The wheel of a cleaning robot has its motor inside the hub, and this fixed axle carries everything in it. Distances run outward from the outer face of the bracket that holds it.

- Bracket: 5 mm thick, with a slot 14.2 mm wide, open below; a 3 mm washer for M16 outside, an 8 mm nut inside.
- A rubber lip seal for a 20 mm shaft turns round it from 4 to 10 mm.
- A 6004 bearing sits from 10 to 22 and locates the wheel; a 6003 from 68.5 to 78.5 must float, against a wave washer 1 mm thick.
- The stator's hub, 25 mm bore, sits from 46 to 58, and a brake beyond it to 65.5. Neither may turn; peak torque is 15 N m.
- An 8 mm lead comes in from the bracket's side, and ends at a terminal that is potted into a slot between 25 and 44 and seals the bore; thinner leads go on from there.
- Wheel load 300 N at 36. Wet floor.
- Yearly need: 2,000.

The neighbours set a row of diameters, 16, 20, 25 and 17 mm, so this is a turned part. The seal's lip would groove soft steel, and the floor is wet: I take stainless 420, hardened, with the seats ground.

The 25 mm part in the middle gives both bearings a shoulder. The 6004 is pressed against the one at 22 mm. The 17 mm seat is ground 0.02 mm under size, so the 6003 can slide against its washer.

Two flats 14 mm apart enter the bracket's slot. One flat, 1 mm deep, runs from 46 mm outward and keys both stator and brake.

The lead has a 9 mm bore, 46 mm deep from the threaded end, and its terminal fills a 10 mm wide slot in one side. The bore stops there, so the outer end stays closed.

At the bracket 300 N × 36 mm is 10.8 N m. Even on the thread's root, 14.2 mm with the bore in it, that is about 46 MPa.

The part in FreeCAD (millimetres):

```python
"""Axle. The hub motor's fixed shaft: flats for the bracket, the stator and the brake, a bore and a slot for the lead.."""

import math
import FreeCAD as App
import Part
from FreeCAD import Vector

RIM_Z = 11
RIM_W = 50
INNER_BEARING = (20, 42, 12)
OUTER_BEARING = (17, 35, 10)
DISH = 11
HUB_Z = 7.5
WAVE_WASHER = (17.3, 22.5, 1)  # 2.2 high when free
SHOULDERS, WASHER = (RIM_Z + DISH, RIM_Z + RIM_W + HUB_Z - WAVE_WASHER[2]), (17, 30, 3)  # where the inner bearing and the wave washer stop; ISO 7089 M16
SHAFT_FIT = 0.01
SLIDING_FIT = 0.02
AXLE_THREAD = 16
AXLE_FLATS = 14
AXLE_TAIL = 15
AXLE_SEAT = 25
AXLE_BORE = 9
LEAD_SLOT, STATOR_HUB, STATOR_FLAT = (25, 44), (46, 58), 11.5


def turned(profile):
    """A solid of revolution about z from a closed profile of (radius, z)."""
    points = [Vector(x, 0, z) for x, z in profile]
    face = Part.Face(Part.makePolygon(points + points[:1]))
    return face.revolve(Vector(0, 0, 0), Vector(0, 0, 1), 360)


def block(x0, x1, y0, y1, z0, z1):
    return Part.makeBox(x1 - x0, y1 - y0, z1 - z0, Vector(x0, y0, z0))


def slot(x, width, z0, z1):
    """An upright slot with round ends, square to x."""
    h = width / 2
    a, b = Vector(x, -h, z0 + h), Vector(x, h, z0 + h)
    c, d = Vector(x, h, z1 - h), Vector(x, -h, z1 - h)
    return Part.Face(Part.Wire([
        Part.Arc(a, Vector(x, 0, z0), b).toShape(),
        Part.LineSegment(b, c).toShape(),
        Part.Arc(c, Vector(x, 0, z1), d).toShape(),
        Part.LineSegment(d, a).toShape(),
    ]))


AXLE_END, AXLE_DRILL = RIM_Z + RIM_W + HUB_Z + OUTER_BEARING[2], 31
INNER_R, OUTER_R = (INNER_BEARING[0] + SHAFT_FIT) / 2, (OUTER_BEARING[0] - SLIDING_FIT) / 2
AXLE_PROFILE = [(AXLE_THREAD / 2 - 1, -AXLE_TAIL), (AXLE_THREAD / 2, 1 - AXLE_TAIL), (AXLE_THREAD / 2, WASHER[2]), (INNER_R - 0.4, WASHER[2]), (INNER_R, WASHER[2] + 1.2), (INNER_R, SHOULDERS[0]),
                (AXLE_SEAT / 2, SHOULDERS[0]), (AXLE_SEAT / 2, SHOULDERS[1] - 0.5), (AXLE_SEAT / 2 - 0.5, SHOULDERS[1]), (OUTER_R, SHOULDERS[1]), (OUTER_R, AXLE_END - 0.6), (OUTER_R - 0.6, AXLE_END)]

r = AXLE_BORE / 2
p = turned([(r, -AXLE_TAIL), *AXLE_PROFILE, (0, AXLE_END), (0, AXLE_DRILL + r * math.tan(math.radians(31))), (r, AXLE_DRILL)])
for x in (AXLE_FLATS / 2, -AXLE_FLATS / 2 - 5):
    p = p.cut(block(x, x + 5, -12, 12, -AXLE_TAIL, WASHER[2]))
p = p.cut(block(-STATOR_FLAT - 5, -STATOR_FLAT, -10, 10, STATOR_HUB[0], SHOULDERS[1] + 1))
p = p.cut(slot(-1, AXLE_BORE + 1, *LEAD_SLOT).extrude(Vector(AXLE_SEAT, 0, 0)))

result = p
Part.show(result)
```
